Background: the drawer of a cell washer passes under a fixed grille, which has a notch for the sample plate. With the drawer out, the notch would lie open to splashes and fingers. A bar on the drawer, behind the plate, is to fill most of it.

- The notch is 88 mm wide at the top; its upper edge lies 15 mm above the tray. From 10 mm down to 5 mm above the tray it widens to 96 mm, and below that it is 118 mm wide.
- The bar stands on the tray's flat top, in a 19 mm deep strip between the plate's nest and a cut-out.
- The tray is 10 mm thick plastic and may be drilled; screw heads on its top side are not wanted.
- The drawer travels 185 mm, and the bar passes under nozzle tips 22 mm above the tray.
- Buffer drips on it. No load but a careless hand.
- 200 a year.

A plain block does this job. At 14 mm high it leaves 1 mm under the notch's edge, and 8 mm under the nozzle tips. At 74 mm long it leaves 7 mm open at each side at the top of the notch, and 22 mm in the lowest 5 mm, which stops most splashes but is no seal.

I mill it from acetal: it doesn't corrode in buffer, and if the bar ever touches the grille, it won't scratch the paint.

It is held from below, so the top of the tray stays free of screw heads. Two M3 threads, 50 mm apart and 7.5 mm deep, take 16 mm screws through the 10 mm tray with 6 mm engaged. The thickness of 6 mm leaves 1.5 mm of plastic beside each thread and takes little of the 19 mm strip.

CAD program (CadQuery, mm):

```python
"""Splash bar."""

from math import radians, tan
import cadquery as cq

PITCH = {2: 0.4, 3: 0.5, 4: 0.7, 5: 0.8}
SPLASH_BAR = (74, 6, 14)
SPLASH_SCREW = 25


def tap(d, depth):
    """Blind threads, with the tap drill two pitches deeper."""
    r = (d - PITCH[d]) / 2
    end = depth + 2 * PITCH[d]
    return (
        cq.Workplane("XZ")
        .polyline([(0, 0), (d / 2, 0), (d / 2, depth), (r, depth), (r, end), (0, end + r / tan(radians(59)))])
        .close()
        .revolve(360, (0, 0), (0, 1))
    )


def make_splash_bar():
    """Stands behind the nest, and fills most of the grille's notch while the drawer is out."""
    hole = tap(3, 7.5)
    return (
        cq.Workplane("XY")
        .box(*SPLASH_BAR, centered=(True, True, False))
        .cut(hole.translate((SPLASH_SCREW, 0, 0)))
        .cut(hole.translate((-SPLASH_SCREW, 0, 0)))
    )


result = make_splash_bar()
```
